In each leg joint of a walking exoskeleton, a ball screw pushes two rods that turn a crank. I need the piece that joins nut, rods and guide. It travels with the nut. Datum: the screw's axis, at the height of the rod eyes.

The ball nut ends in an M18 x 1 nose, 9 mm long, to be centred on the datum. The guide carriage has its flat face 19 mm to one side of the axis, with four M3 threads 3 mm deep, 16 mm apart along the screw and 15 mm across. The rods stand on either side, at right angles to the direction of the guide, 4 mm thick, with inner faces 26 mm apart. Their eyes have 8 mm bushes, must swing freely about the datum, and must not slip off.

Peak thrust is 3.9 kN, with the brake holding. The rods slant up to 19°, so each carries 2 kN. Greased, in a closed housing. Eighty a year.

Everything meets close together, so nut thread, rod pivots and guide foot are milled in one piece. 42CrMo4 gives small pivots enough strength; the finish is blackened.

The web around the nut is 9 mm thick, equal to the nose, so the whole thread engages. It is 25.8 mm wide, which leaves the rods 0.1 mm a side. Trunnions of 7.96 mm stand out to 17.2 mm from the axis. That is 0.2 mm past the rods, so the flanged M5 screws that retain them tighten on the trunnions and leave the eyes free.

The M5 threads hollow the trunnions. With 2 kN acting 2.1 mm from the root, bending is 2,000 × 2.1 / 42 = 100 MPa, modest for this steel. Placing the trunnions on the screw's axis keeps the thrust from tipping the nut.

The foot is 5.5 mm thick and 24 mm long. Its four 3.4 mm holes lie beyond the web, so the screw heads have room. M3 x 8 screws then reach 2.5 mm into the carriage without bottoming.

The part in OpenSCAD (millimetres):

```openscad
// Nut yoke. Holds the ball nut over the middle of the rail's carriage; the rods ride on its trunnions, under the flanges of two screws.

$fn = 96;

CLEAR = 3.4;  // M3
RUN = 0.04;
LEAD_IN = 0.4;
NUT_THREAD = 18;
YOKE_HALF = 12.9;
YOKE_FACE = 4.5;
YOKE_END = 12;
YOKE_FOOT = [-19, -13.5];
YOKE_TOP = 14;
TRUNNION = 8;
TRUNNION_END = 17.2;
CARRIAGE_SCREWS = [for (z = [-8, 8], x = [-7.5, 7.5]) [z, x]];
eps = 0.01;

front = YOKE_FOOT[0];
back = YOKE_FOOT[1];

module block(y0, y1, half_z) {
    translate([-YOKE_HALF, y0, -half_z])
        cube([2 * YOKE_HALF, y1 - y0, 2 * half_z]);
}

module trunnions() {
    d = TRUNNION - RUN;
    rotate([0, 90, 0])
        hull() {
            cylinder(d = d, h = 2 * (TRUNNION_END - LEAD_IN), center = true);
            cylinder(d = d - 2 * LEAD_IN, h = 2 * TRUNNION_END, center = true);
        }
}

difference() {
    union() {
        block(front, back, YOKE_END);
        block(front, YOKE_TOP, YOKE_FACE);
        trunnions();
    }

    // M18 x 1 for the ball nut's nose
    cylinder(d = NUT_THREAD, h = 2 * (YOKE_FACE + eps), center = true);

    rotate([0, 90, 0])
        cylinder(d = 5, h = 2 * (TRUNNION_END + eps), center = true);

    for (spot = CARRIAGE_SCREWS)
        translate([spot[1], front - eps, spot[0]])
            rotate([-90, 0, 0])
                cylinder(d = CLEAR, h = back - front + 2 * eps);
}
```
